Where a servo's lead leaves the case, something must hold it and keep it from kinking at the edge. x = 0 is the case's end face, with x pointing outward; z = 0 is the lead's centre.

The lead has three 1.4 mm cores side by side. It passes a notch 6 mm wide in a 1 mm plastic wall. The notch's floor is at z = -1.7. At z = +1.7 the notch is closed by the edge of a metal shell, whose wall is 1.5 mm thick. Inside, a circuit board begins 2.8 mm behind the end face.

The lead may be tugged with 30 N and is bent to and fro as the joint moves. The part is laid in before the plastic cover closes over it. Dry indoor use, 30,000 a year.

It has to squeeze, bend and be trapped, so it is moulded in EPDM rubber round a blade that forms the slot.

The slot is 3.9 x 1.1 mm for cores that measure 4.2 x 1.4 mm together, so the rubber grips them. The neck is 6.3 mm wide in the 6 mm notch and presses on them further. That grip is by friction only and needs a pull test.

Behind the wall a flange 1.5 mm thick stands out 1.5 mm beside and below the notch. A 1 mm lip does the same behind the thicker metal wall above. To pull through, the rubber must shear over about 25 mm²; 30 N makes 1.2 MPa. The flange ends 2.6 mm inside, just short of the board.

Outside, a 5 mm tail narrows from 7.2 x 3.4 to 6 x 3 mm and spreads the lead's bend.

The model, in FreeCAD:

```python
"""Grommet. Origin: on the case's end face, in the middle of the lead, which runs along x."""

import math

import FreeCAD as App
import Part
from FreeCAD import Vector

REAR_SEAM = 10.7
WALL = 1
LEAD_IN = 0.3
SHELL_WALL = 1.5
END_PLAY = 0.1
BOARD_T = 1
BOARD_Z = REAR_SEAM - BOARD_T
WIRE_D = 1.4
LEAD_Z = BOARD_Z - WIRE_D / 2
GROMMET_T, GROMMET_L = 2 * (REAR_SEAM - LEAD_Z), 5
GROMMET_ROOT_W, GROMMET_TIP_W, GROMMET_TIP_T = 7.2, 6, 3
GROMMET_NOTCH_W, GROMMET_FLANGE_W, GROMMET_FLANGE_T = 6, 9, 1.5
GROMMET_SQUEEZE = 0.3  # of the neck in its notch, and on the lead, as its strain relief


def rounded_rectangle(x, width, height, radius):
    y, z = width / 2, height / 2
    yc, zc = y - radius, z - radius
    m = radius * math.sqrt(0.5)

    def line(y1, z1, y2, z2):
        return Part.LineSegment(Vector(x, y1, z1), Vector(x, y2, z2)).toShape()

    def arc(y1, z1, y2, z2, y3, z3):
        return Part.Arc(Vector(x, y1, z1), Vector(x, y2, z2), Vector(x, y3, z3)).toShape()

    return Part.Wire([
        line(-yc, -z, yc, -z),
        arc(yc, -z, yc + m, -zc - m, y, -zc),
        line(y, -zc, y, zc),
        arc(y, zc, yc + m, zc + m, yc, z),
        line(yc, z, -yc, z),
        arc(-yc, z, -yc - m, zc + m, -y, zc),
        line(-y, zc, -y, -zc),
        arc(-y, -zc, -yc - m, -zc - m, -yc, -z),
    ])


def lead_slot_sketch(x):
    y = (3 * WIRE_D - GROMMET_SQUEEZE) / 2
    r = (WIRE_D - GROMMET_SQUEEZE) / 2
    yc = y - r
    return Part.Face(Part.Wire([
        Part.LineSegment(Vector(x, -yc, -r), Vector(x, yc, -r)).toShape(),
        Part.Arc(Vector(x, yc, -r), Vector(x, y, 0), Vector(x, yc, r)).toShape(),
        Part.LineSegment(Vector(x, yc, r), Vector(x, -yc, r)).toShape(),
        Part.Arc(Vector(x, -yc, r), Vector(x, -y, 0), Vector(x, -yc, -r)).toShape(),
    ]))


plug = Part.makeLoft([
    rounded_rectangle(0, GROMMET_ROOT_W, GROMMET_T, LEAD_IN),
    rounded_rectangle(GROMMET_L, GROMMET_TIP_W, GROMMET_TIP_T, 2 * LEAD_IN),
], True)

neck_w = GROMMET_NOTCH_W + GROMMET_SQUEEZE
neck = Part.makeBox(WALL + END_PLAY, neck_w, GROMMET_T,
                    Vector(-WALL - END_PLAY, -neck_w / 2, -GROMMET_T / 2))

# the flange bears beside the notch and behind its floor
back = -WALL - END_PLAY - GROMMET_FLANGE_T
flange = Part.makeBox(GROMMET_FLANGE_T, GROMMET_FLANGE_W, GROMMET_T + GROMMET_FLANGE_T,
                      Vector(back, -GROMMET_FLANGE_W / 2, -GROMMET_T / 2 - GROMMET_FLANGE_T))

# and its lip behind the shell's wall
lip = Part.makeBox(WALL + GROMMET_FLANGE_T - SHELL_WALL, GROMMET_ROOT_W, GROMMET_T + 2 * GROMMET_FLANGE_T,
                   Vector(back, -GROMMET_ROOT_W / 2, -GROMMET_T / 2 - GROMMET_FLANGE_T))

grommet = plug.multiFuse([neck, flange, lip]).removeSplitter()
grommet = grommet.cut(lead_slot_sketch(-GROMMET_L).extrude(Vector(2 * GROMMET_L, 0, 0)))

result = grommet
Part.show(result)
```
